Upright backbone of a robot's lift; 100 a year, indoors. Heights count from its foot, widths from its centre.

- 1,236 mm between foot and head plate, each with M8 screws at ±25, 20 mm behind the rail plane.
- Two rails, 15 mm wide and 1,140 long, start at 90 mm on the front, centres ±42; M4 screws every 60 mm from 120. One rail needs a straight reference edge.
- Sides 100 mm apart, screws 23 mm behind the rail plane. Gussets: M6 at 30, 80, 180.
- Right, M3 pairs ±6: switches at 110, 335, 1,190. Left, M3: bracket pairs ±6 at 225 and 600 (27 mm behind), cable tray at 110, 370, 630.
- Rear face, 40 mm behind: computer on four M4, 20 x 138 around 130; back panel on M3, ±10 at 395 and 1,195.
- The arm puts 41 N m on it, fore and aft, up to 1,131 mm high. It may lean 1.5 mm there.

The section stays the same over 1.2 m and needs hollows along its whole length, so it is an extrusion in 6063. A solid bar of this size would weigh about 1.8 times as much.

The metal sits where it works. There is 13 mm under each rail for the M4 threads, walls of 4 to 6 mm elsewhere, and a 12 mm web at ±25 that holds a port at M8 core size. Both ends of the ports are threaded 24 mm deep.

The second moment of area is about 4.4 x 10⁵ mm⁴. The arm's moment then leans it by 41,000 x 1,131² / (2 x 69,000 x 4.4 x 10⁵) = 0.9 mm, before the gussets help.

An extruded face is not straight enough for rails. The front is extruded 1.5 mm thick over size, and the rail seats are milled into it with the ends in one set-up. The strip left between them is the right rail's shoulder. The left seat has 0.3 mm of play, so that rail can be set parallel.

The part in FreeCAD (millimetres):

```python
"""Spine. The constants count heights from the floor, 305 below its foot, and x from the robot's middle.
The solid's own origin is at its foot, midway between the ports and 20 behind the rail plane; front is -x, right is +y."""

import FreeCAD as App
import Part
from FreeCAD import Vector

SKIN = 1.5
DECK_Z = 295
BACK_X = 96
BACK_SCREWS = [(s * 10, z) for z in (700, 1500) for s in (-1, 1)]
FOOT_T = 10
FOOT_Z = DECK_Z + FOOT_T
SPINE, SPINE_TOP, PORT_Y = (40, 100), 1541, 25
SPINE_X = BACK_X - SKIN - SPINE[0]
PORT_X = SPINE_X + SPINE[0] / 2
RAIL_Y = 42
RAIL_Z = 395
RAIL_L = 1140
RAIL_PITCH = 60
RUNNER_Z = 33
RUNNER_L = 61.4
RAIL_W = 15
RAIL_SEAT = 1.5
RAIL_PLAY = 0.3
RAIL_HOLES = [RAIL_PITCH * (k + 0.5) for k in range(RAIL_L // RAIL_PITCH)]
GUSSET_SIDE = (335, 385, 485)
GUSSET_X = PORT_X + 3
SCREW_Z = 383
CAP_T = 6
BUFFER_H = 20
BUFFER_POST = 20  # length of the posts that hold the upper buffers under the head plate
ARM_Z = 984
CARRIAGE_H = 130
LIFT = (SCREW_Z + CAP_T + BUFFER_H + CARRIAGE_H / 2 - ARM_Z, SPINE_TOP - BUFFER_POST - BUFFER_H - CARRIAGE_H / 2 - ARM_Z)
SENSOR_REACH = RUNNER_Z + RUNNER_L / 2 - 5  # an end switch sees its runner 5 before the buffer
SENSOR_ZS, SENSOR_X = (round(ARM_Z + LIFT[0] - SENSOR_REACH), 640, round(ARM_Z + LIFT[1] + SENSOR_REACH)), PORT_X + 3
LOOP_ZS = (530, 905)
TRAY_ZS = (370, LOOP_ZS[1] + 30)
COMPUTER_Z = 435
COMPUTER_HOLES = (20, 138)
METRIC = {2: (0.4, 2.4, 3.8), 2.5: (0.45, 2.9, 4.5), 3: (0.5, 3.4, 5.5), 4: (0.7, 4.5, 7), 5: (0.8, 5.5, 8.5), 6: (1, 6.6, 10), 8: (1.25, 9, 13)}

length, home = SPINE_TOP - FOOT_Z, Vector(-PORT_X, 0, -FOOT_Z)


def rounded_bar(x, y, width, depth, radius):
    """A bar of the spine's full length, centred on x and y, with rounded long edges."""
    bar = Part.makeBox(width, depth, length, Vector(x - width / 2, y - depth / 2, 0))
    return bar.makeFillet(radius, [e for e in bar.Edges if e.BoundBox.ZLength > length / 2])


def drill(shape, points, direction, d, depth):
    """Holes that start at the points and run into the shape along the direction."""
    return shape.cut([Part.makeCylinder(d / 2, depth, Vector(*p) + home, Vector(*direction)) for p in points])


def tap(shape, points, direction, m, depth):
    """A blind thread, with its tap drill two pitches deeper."""
    shape = drill(shape, points, direction, m, depth)
    return drill(shape, points, direction, m - METRIC[m][0], depth + 2 * METRIC[m][0])


SENSOR_HOLES = (-6, 6)
SENSORS = [(SENSOR_X, SPINE[1] / 2, z + h) for z in SENSOR_ZS for h in SENSOR_HOLES]
COMPUTER = [(BACK_X - SKIN, y * COMPUTER_HOLES[0] / 2, COMPUTER_Z + z * COMPUTER_HOLES[1] / 2) for y in (-1, 1) for z in (-1, 1)]
LOOPS = [(SENSOR_X + 4, -SPINE[1] / 2, z + h) for z in LOOP_ZS for h in SENSOR_HOLES]
TRAY_HOLES = [(GUSSET_X, -SPINE[1] / 2, z) for z in (SENSOR_ZS[0], (SENSOR_ZS[0] + TRAY_ZS[1]) / 2, TRAY_ZS[1])]  # the lowest post passes the gusset's notch

spine = rounded_bar(-RAIL_SEAT / 2, 0, SPINE[0] + RAIL_SEAT, SPINE[1], 1)
spine = spine.cut(rounded_bar(-0.5, 0, SPINE[0] - 9, 38, 4))
for s in (-1, 1):
    spine = spine.cut(rounded_bar(4.5, s * 37.5, SPINE[0] - 17, 13, 3))  # thick under the rails
    spine = spine.cut(Part.makeCylinder(3.375, length, Vector(0, s * PORT_Y, 0)))  # screw ports, at the core size of M8

for side, play in ((1, 0), (-1, RAIL_PLAY)):  # the right rail lies against its shoulder; the left one is set parallel by the carriage
    shoulder = RAIL_Y - RAIL_W / 2 - play
    width = SPINE[1] - shoulder
    y = shoulder if side > 0 else -SPINE[1]
    spine = spine.cut(Part.makeBox(SPINE[0] / 2, width, length, Vector(-SPINE[0], y, 0)))

spine = drill(spine, [(PORT_X, s * PORT_Y, SPINE_TOP) for s in (-1, 1)], (0, 0, -1), 8, 24)
spine = drill(spine, [(PORT_X, s * PORT_Y, FOOT_Z) for s in (-1, 1)], (0, 0, 1), 8, 24)
spine = tap(spine, [(SPINE_X, s * RAIL_Y, RAIL_Z + z) for s in (-1, 1) for z in RAIL_HOLES], (1, 0, 0), 4, 8)
for s in (-1, 1):
    spine = drill(spine, [(GUSSET_X, s * SPINE[1] / 2, z) for z in GUSSET_SIDE], (0, -s, 0), 6, 7)
spine = drill(spine, SENSORS, (0, -1, 0), 3, 7)
spine = drill(spine, LOOPS + TRAY_HOLES, (0, 1, 0), 3, 7)
spine = drill(spine, [(BACK_X - SKIN, y, z) for y, z in BACK_SCREWS], (-1, 0, 0), 3, 7)
spine = drill(spine, COMPUTER, (-1, 0, 0), 4, 7)

result = spine
Part.show(result)
```
